- Connects a tail boom to the top of a drone's wing, and can be taken off. One design must serve left and right.
- Datum: the boom's centreline; S mm behind the nose, Z above ground.
- Wing: two round pillars of 11 mm rise from it, with tops at S 905, Z 375 and S 1010, Z 359. M4 screws come up through them. The wing's surface tapers slightly from side to side.
- Boom: carbon box 50 × 40 outside, 8 mm corners, 0.75 wall, centred at Z 366. It begins at S 1130, slides on from behind and has a hole for an M4 screw from below at S 1160.
- Load: 55 N up or down at S 1712.
- A 4 mm lead rises from the wing 13 mm to one side of the centreline at S 934, and ends in a 16 mm round connector facing aft at S 1190, Z 368.
- It stands in the airflow; 80 a year.

A carbon box with a 0.75 mm wall is best gripped from inside, so the fairing ends in a spigot 60 mm long. At its root the tail load makes 55 N × 582 mm = 32 N m. With 48.1 × 38.1 mm outside and a 1.6 mm wall, the spigot sees about 11 MPa. The screw from below draws the boom's floor against it and takes out the play.

The pillars enter two posts. The front seat is round and locates the fairing; the rear one is a slot 12.2 mm long, which only keeps it from turning. A 1.5 mm cross web ties each post to both flanks, so the pull does not hang on the thin floor.

Lead openings on both sides of the middle, and a small gap over the wing that takes up its taper, let one shape serve both wings.

The shell is 1.2 mm sintered PA12, built standing on the spigot so that this comes out true. Holes in the webs let the powder out.

The model, in CadQuery:

```python
"""Boom fairing. It serves both sides: the gap over the wing takes up the taper, and there is a way for the lead each side of the middle.

Drawn in its place on the right wing: x runs to the right from the drone's centreline, so the boom's centreline lies at x = 395; y is -S, and z is Z.
"""

import math
import cadquery as cq

SIDES = (1, -1)  # right, left
LAND = 1.5
PLAY = 0.2
SLIDE = 0.4
INSERT_LENGTH = 6
WING = [(218, 708, 1085), (1350, 752, 1085)]
THICKNESS, CAMBER, INCIDENCE, TRAILING_Z, TRAILING_EDGE = 0.125, 0.025, 2, 336, 1.2
BAND = (357, 433)
TAIL_X, TAIL_Z, TAIL_BOOM, TAIL_BOOM_STATIONS = 395, 366, (50, 40, 8, 0.75), (1130, 1575)  # width, height, corner radius, wall
SPIGOT, SPIGOT_WALL = 60, 1.6
FAIRING = [(866, 8, 10, 358, 375, 3), (880, 26, 32, 354, 381, 6), (910, 42, 52, 348, 388, 8), (960, 48, 64, 342, 394, 8), (1035, 48, 66, 338, 398, 8),
           (1085, 49, 58, 339, 392, 8), (1130, 50, 50, 346, 386, 8)]
PILLARS = [(905, 375), (1010, 359)]  # station and height of the fairing's seats
PILLAR, PILLAR_SLOT = 11, 12.2  # diameter; the front pillar locates the fairing, and the rear one clocks it in a slot of this length
TAIL_WAY_X, TAIL_WAY_Z = 13, 380  # the tail's lead passes the fairing's posts so far from its middle, and so high
WEB_HOLES = (6, 8)  # a cross web ties each post to the fairing's flanks; its holes let the powder out, and the lead through the rear one


def at(x, station, z):
    return cq.Vector(x, -station, z)


def across(station, z=TAIL_Z):
    """A workplane across the boom, which looks to the rear."""
    return cq.Workplane("XZ", origin=(TAIL_X, -station, z))


def post(x, station, zs, d):
    return cq.Workplane("XY", origin=(x, -station, zs[0])).circle(d / 2).extrude(zs[1] - zs[0])


def pad(x, station, size, radius, zs):
    """An upright prism with round corners."""
    return cq.Workplane("XY", origin=(x, -station, zs[0])).rect(*size).extrude(zs[1] - zs[0]).edges("|Z").fillet(radius)


def insert_hole(station, z, size):
    """For a heat-set insert whose face lies at z and looks down."""
    return post(TAIL_X, station, (z, z + INSERT_LENGTH + 1.5), size + 1)


def passed(values, t):
    """How many of the rising values lie at or before t."""
    return sum(value <= t for value in values)


def faired(rows, t):
    """The row at t, on curves that pass through the given rows and never overshoot them."""
    last = len(rows) - 1
    k = min(max(passed([row[0] for row in rows], t) - 1, 0), last - 1)
    step = rows[k + 1][0] - rows[k][0]
    u = (t - rows[k][0]) / step

    def slope(i, j):
        p, q = ((rows[n + 1][j] - rows[n][j]) / (rows[n + 1][0] - rows[n][0]) for n in (max(i - 1, 0), min(i, last - 1)))
        return 2 * p * q / (p + q) if p * q > 0 else 0

    return [(1 - u) ** 2 * ((1 + 2 * u) * rows[k][j] + u * step * slope(k, j)) + u * u * ((3 - 2 * u) * rows[k + 1][j] - (1 - u) * step * slope(k + 1, j)) for j in range(1, len(rows[0]))]


def spaced(rows, start, end, step):
    """Places for the sections of a loft, at even steps along its outline."""
    fine = [start + (end - start) * k / 400 for k in range(401)]
    run = [0]
    for a, b in zip(fine, fine[1:]):
        run.append(run[-1] + math.hypot(b - a, faired(rows, b)[0] - faired(rows, a)[0]))
    count = math.ceil(run[-1] / step)
    return [fine[passed(run, run[-1] * k / count) - 1] for k in range(count)] + [end]


def foil_heights(leading, trailing, station):
    """Lower and upper surface of a NACA four-digit section."""
    chord = trailing - leading
    u = max((station - leading) / chord, 0)
    half = 5 * THICKNESS * chord * (0.2969 * math.sqrt(u) - 0.126 * u - 0.3516 * u ** 2 + 0.2843 * u ** 3 - 0.1036 * u ** 4) + u * TRAILING_EDGE / 2
    mean = TRAILING_Z + (trailing - station) * math.tan(math.radians(INCIDENCE)) + 4 * CAMBER * chord * u * (1 - u)
    return mean - half, mean + half


def foil_section(x, gap):
    """The wing's section at x, grown by a gap."""
    leading, trailing = faired(WING, x)

    def outline(t):
        station = leading + (trailing - leading) * (1 - math.cos(t * math.pi / 2))
        return cq.Vector(station, foil_heights(leading, trailing, station)[t > 0])

    points = []
    for k in range(-16, 17):
        here = outline(k / 16)
        along = (outline(min(k / 16 + 0.002, 1)) - outline(max(k / 16 - 0.002, -1))).normalized()
        points.append(at(x, here.x - gap * along.y, here.y + gap * along.x))
    return cq.Wire.assembleEdges([cq.Edge.makeSpline(points, parameters=list(range(33))), cq.Edge.makeLine(points[-1], points[0])])


def wing(start, end, gap):
    """The wing between two offsets, grown by a gap."""
    return cq.Workplane(obj=cq.Solid.makeLoft([foil_section(x, gap) for x in (start, end)]))


def boom_body(rows, start, end, wall=0):
    """A body of rounded four-sided sections on the line of the right tail boom."""
    sections = []
    for station in spaced(rows, start, end, 25):
        top_width, width, bottom, top, radius = faired(rows, station)
        side = wall * math.hypot(1, (faired(rows, station + 0.5)[1] - faired(rows, station - 0.5)[1]) / 2)
        corners = [at(TAIL_X + way * (breadth / 2 - side), station, z)
                   for way, breadth, z in ((-1, width, bottom + wall), (1, width, bottom + wall), (1, top_width, top - wall), (-1, top_width, top - wall))]
        outline = cq.Wire.makePolygon(corners, close=True)
        sections.append(outline.fillet2D(radius - side, outline.Vertices()))
    return cq.Workplane(obj=cq.Solid.makeLoft(sections))


def boom_prism(stations, inset):
    width, height, radius, _ = TAIL_BOOM
    return across(stations[0]).rect(width - 2 * inset, height - 2 * inset).extrude(stations[1] - stations[0]).edges("|Y").fillet(radius - inset)


def tail_cable_way(side):
    """From the wing up into the fairing."""
    return pad(TAIL_X + side * TAIL_WAY_X, 934, (10, 30), 4.5, (358, 378))


SPIGOT_INSET, SPIGOT_DROP = TAIL_BOOM[3] + SLIDE / 2, 0.15  # the lock screw draws the boom's floor up to the spigot
SPIGOT_FLOOR = SPIGOT_INSET - SPIGOT_DROP
BOOM_FLOOR = TAIL_Z - TAIL_BOOM[1] / 2
TAIL_PLUG, TAIL_PLUG_Z = (16, 16), TAIL_Z + 2  # circular connector inside the boom: diameter and length


def spigot(joint):
    """Enters a tail boom from the station joint: the solid with its lead-in, its room, and the boss and hole of the lock screw."""
    solid = boom_prism((joint - 2, joint + SPIGOT), SPIGOT_INSET).translate((0, 0, -SPIGOT_DROP))
    solid = solid.faces("<Y").edges().chamfer(0.8)
    screw, floor = joint + SPIGOT / 2, BOOM_FLOOR + SPIGOT_FLOOR
    room = boom_prism((joint - 6, joint + SPIGOT - LAND), SPIGOT_INSET + SPIGOT_WALL).cut(post(TAIL_X, screw, (floor, floor + 9), 11))
    return solid, room, insert_hole(screw, floor, 4)


def bore(start, grow):
    return across(rear + SPIGOT - start, TAIL_PLUG_Z).circle((TAIL_PLUG[0] + grow) / 2).extrude(start)


front, rear = FAIRING[0][0], TAIL_BOOM_STATIONS[0]
(locating, front_seat), (clocking, rear_seat) = PILLARS
seat_width = PILLAR + 2 * PLAY
plug, plug_room, hole = spigot(rear)

form = boom_body(FAIRING, front, rear).union(plug).cut(wing(BAND[0] - 5, BAND[1] + 5, 0.1))

room = (
    boom_body(FAIRING, front, rear, 1.2)
    .intersect(across(front + 24).rect(200, 200).extrude(rear - 4 - (front + 24)))
    .cut(wing(BAND[0] - 5, BAND[1] + 5, 1.3))
    .union(plug_room)
    .cut(bore(10, 3))
)
for (station, _), d in zip(PILLARS, WEB_HOLES):
    web = (
        across(station - LAND / 2, TAIL_WAY_Z)
        .rect(100, 120)
        .pushPoints([(side * TAIL_WAY_X, 0) for side in SIDES])
        .circle(d / 2)
        .extrude(LAND)
    )
    room = room.cut(post(TAIL_X, station, (300, 420), 14)).cut(web)
room = room.union(bore(11, PLAY))

fairing = (
    form.cut(room)
    .cut(hole)
    .cut(post(TAIL_X, locating, (300, front_seat), seat_width))
    .cut(pad(TAIL_X, clocking, (seat_width, PILLAR_SLOT), PILLAR / 2, (300, rear_seat)))
)
for side in SIDES:
    fairing = fairing.cut(tail_cable_way(side))
for station, seat in PILLARS:
    fairing = fairing.cut(insert_hole(station, seat, 4))

result = fairing
```
